Design the side wall of a guard round a drive pinion that hangs below a horizontal plate and meshes with a large ring gear. One is needed a year, for a dry indoor laboratory.

Datum: the pinion's axis, and the plate's underside as height zero.

- Pinion: tip diameter 66; its teeth lie 39 to 80 mm below the plate.
- The ring gear's axis is 180 mm away. The guard is open on that side.
- The ring's own cover has an outer radius of 158.7 mm about that axis. Its opening for this guard reaches 44.5 mm to each side of the centre line.
- Plate, pinion and guard move together by up to 1.5 mm either way along the centre line when the mesh is set.
- Flat 1.5 mm sheets close the wall above, against the plate, and below.
- A fixed foot lies 93 mm below the plate. Fixed pillars come no nearer than 55 mm to the centre line.

Open toward the gear and round behind the pinion, the wall becomes a U. A plain strip of 1.5 mm DC01, laser-cut and rolled, gives that without a tool.

The inner radius is 42 mm, 9 mm off the tooth tips. Outside it is 87 mm wide, which leaves 1 mm to each side in the ring cover's opening and clears the pillars.

The legs run 26 mm straight toward the gear. Their ends stop about 2 mm from the cover's edges, so the 1.5 mm of mesh setting does not close the gap.

The strip is 82 mm high. With a sheet above and below, the guard's floor lies 3.5 mm under the teeth, and its underside stays 8 mm above the fixed foot. Straight edges all round make the two sheets easy to stitch-weld on.

The part in CadQuery (millimetres):

```python
"""Cover nose. The origin lies on the ring gear's axis, level with the wall's lower edge, 83.5 mm below the plate's underside; z points up, and the pinion's axis is at x = 180."""

import cadquery as cq

BASE_T = 20
PEDESTAL_H = 20
RACE_Z = BASE_T + PEDESTAL_H
MODULE = 3
RING_TEETH = 100
PINION_TEETH = 20
GEAR_X = MODULE * (RING_TEETH + PINION_TEETH) / 2
COVER_T = 1.5
NOSE_R = 42
NOSE_FROM = 154
NOSE_Z = RACE_Z - 3
PILLAR_H = PEDESTAL_H + 82
DECK_Z = BASE_T + PILLAR_H
NOSE_H = DECK_Z - NOSE_Z - 2 * COVER_T

outer_r = NOSE_R + COVER_T

result = (
    cq.Workplane("XY")
    .moveTo(NOSE_FROM, -outer_r)
    .lineTo(GEAR_X, -outer_r)
    .threePointArc((GEAR_X + outer_r, 0), (GEAR_X, outer_r))
    .lineTo(NOSE_FROM, outer_r)
    .lineTo(NOSE_FROM, NOSE_R)
    .lineTo(GEAR_X, NOSE_R)
    .threePointArc((GEAR_X + NOSE_R, 0), (GEAR_X, -NOSE_R))
    .lineTo(NOSE_FROM, -NOSE_R)
    .close()
    .extrude(NOSE_H)
)
```
